Each driven wheel of a small indoor robot needs a piece that joins its rim to the motor shaft, twenty a year in all. Taking the case's side wall as datum, the 4 mm shaft ends 7.5 mm outside it and has a flat 1.5 mm from its axis over the last 8 mm; the rim has an 8.00 mm bore, 6 mm long, and its back face must sit 11 mm from the wall. The joint passes 0.24 N m in both directions and carries 12.3 N at the wheel's middle, 17 mm out, and the wheel must come off for service without disturbing the rim.

The shaft side must come apart and the rim side need not, so one gets a set screw and the other a press fit. All the working faces are round, so the hub is turned from free-cutting brass, which also taps cleanly.

The bore is blind, 6.5 mm deep. The hub stops on the shaft's end with its back 1 mm clear of the wall, so nobody has to gauge its position.

The body is 14 mm across, which leaves 5 mm of wall for the M3 thread, 3.5 mm from the back face. The screw bears on the flat, because 0.24 N m at a 2 mm radius is 120 N, too much to leave to friction on a round shaft.

A shoulder at 10 mm locates the rim. The seat beyond it is drawn plain at 8.08 mm, a press of 0.08 mm, and is to be knurled up to that size. The 7.6 mm nose passes freely through the rim and guides it onto the seat.

The model, in FreeCAD:

```python
"""Hub. z runs outward from its back face, which sits 1 mm outside the case's wall; wheel_x, hub_x and motor_x are measured from the case's middle."""

import math

import FreeCAD as App
import Part
from FreeCAD import Vector

lead_in = 0.5
base_w = 262
wall = 2.5
wheel_x = 148
rim_w = 12
dish_depth = 6
hub_d, hub_l, hub_seat_d, hub_press, hub_nose_d, hub_nose_l, hub_nose_r = 14, 10, 8, 0.08, 7.6, 19, 2
hub_screw_z = 3.5
hub_x = wheel_x - rim_w / 2 - hub_l
plate_t = 2  # the motor's bracket, between the motor and the inside of the wall
motor_x = base_w / 2 - wall - plate_t
shaft_d = 4
shaft_l = 12
hub_bore_l = motor_x + shaft_l - hub_x  # the shaft's end stops the hub clear of the wall

seat_r, seat_end = (hub_seat_d + hub_press) / 2, hub_l + rim_w - dish_depth
top = hub_l + hub_nose_l
arc_x, arc_z = hub_nose_d / 2 - hub_nose_r, top - hub_nose_r  # centre of the nose's rounding

# half section, with the shaft's bore and its lead-in
points = [(arc_x, top), (0, top), (0, hub_bore_l), (shaft_d / 2, hub_bore_l), (shaft_d / 2, lead_in), (shaft_d / 2 + lead_in, 0),
          (hub_d / 2 - lead_in, 0), (hub_d / 2, lead_in), (hub_d / 2, hub_l - lead_in), (hub_d / 2 - lead_in, hub_l),
          (seat_r, hub_l), (seat_r, seat_end), (hub_nose_d / 2, seat_end + 1), (hub_nose_d / 2, arc_z)]
outline = Part.makePolygon([Vector(x, 0, z) for x, z in points])
d = hub_nose_r * math.sqrt(0.5)
nose = Part.Arc(Vector(hub_nose_d / 2, 0, arc_z), Vector(arc_x + d, 0, arc_z + d), Vector(arc_x, 0, top)).toShape()
profile = Part.Face(Part.Wire(outline.Edges + [nose]))
hub = profile.revolve(Vector(0, 0, 0), Vector(0, 0, 1), 360)

# screw hole, from the bore out through one side
hub = hub.cut(Part.makeCylinder(1.5, hub_d, Vector(0, 0, hub_screw_z), Vector(1, 0, 0)))

result = hub
Part.show(result)
```
